- Protects a small valve control board on the outside of a robot hand from dust and knocks.
- The board is 110 x 84 mm and 1.6 mm thick, and stands 8 mm off a flat metal plate. Datum: the board's centre.
- The plate has four M4 threads at 54 mm along and 61 mm across, either way.
- Leads leave level with the plate, 13 mm above it: seen from outside, six at the right-hand short side, six at the upper long side and three at the lower. Rubber strips grip them; each sits in the middle of its side and has a groove for a 2.5 mm wall, and at the groove's bottom they are 62, 80 and 52 mm long and 26 mm high.
- Plugged leads must stay in place while the cover goes on.
- Parts on the board need 20 mm of height.
- Unheated docks, some daylight; 50 a year.

Fifty a year doesn't pay for a mould, so the cover is printed, in ASA because it stands daylight and cold.

It is an open box, 36 mm high with 2.5 mm walls. Under the roof that leaves 33.5 − 9.6 = 24 mm above the board. The walls stand 9 mm clear of the board's edges, which gives the side-entry plugs and their leads room to come out straight.

Each rubber strip sits in a notch that is open toward the metal plate. The strips slide in with their leads already gripped, and the plate then shuts the notches, so no lead is threaded through a hole.

It prints with its roof on the bed, which leaves the notches open upward and free of bridges. Only the four screw ears, 5 mm thick at the open edge, need support.

The part in CadQuery (millimetres):

```python
"""Board cover. The origin lies under the board's centre, on the metal plate's face, and z points away from the plate."""

import math
import cadquery as cq


def corners(w, h, u=0, v=0):
    return [(u + i * w / 2, v + j * h / 2) for i, j in ((1, 1), (-1, 1), (-1, -1), (1, -1))]


def block(x0, x1, y0, y1, z0, z1):
    return cq.Workplane("XY", origin=(x0, y0, z0)).box(x1 - x0, y1 - y0, z1 - z0, centered=False)


CLEAR = {3: 3.4, 4: 4.5, 5: 5.5, 6: 6.6, 8: 9, 10: 11, 12: 13.5, 16: 17.5, 20: 22}

BOARD_L = 110
BOARD_W = 84
BOX_SPOTS = corners(108, BOARD_W + 38)
BOX_H, BOX_WALL, BOX_EAR = 36, 2.5, 5
BOX_X = BOARD_L / 2 + 9
BOX_Y = BOARD_W / 2 + 9
COMB_H = 26
VALVE_COMB = 31  # half its width
SUPPLY_COMB = 40
SWITCH_COMB = 26

l, w = BOX_X, BOX_Y
cover = cq.Workplane("XY").rect(2 * (l + BOX_WALL), 2 * (w + BOX_WALL)).extrude(BOX_H).edges("|Z").fillet(5)
for x, y in BOX_SPOTS:
    y0, y1 = sorted((math.copysign(w, y), y + math.copysign(6, y)))
    cover = cover.union(block(x - 7, x + 7, y0, y1, 0, BOX_EAR).edges("|Z").fillet(2))

cavity = cq.Workplane("XY").rect(2 * l, 2 * w).extrude(BOX_H - BOX_WALL).edges("|Z").fillet(3)
screws = cq.Workplane("XY").pushPoints(BOX_SPOTS).circle(CLEAR[4] / 2).extrude(BOX_EAR)
cover = (
    cover.cut(cavity)
    # the grommets sit here
    .cut(block(l - 1, l + 5, -VALVE_COMB, VALVE_COMB, -1, COMB_H))
    .cut(block(-SUPPLY_COMB, SUPPLY_COMB, w - 1, w + 5, -1, COMB_H))
    .cut(block(-SWITCH_COMB, SWITCH_COMB, -w - 5, 1 - w, -1, COMB_H))
    .cut(screws)
)

result = cover
```
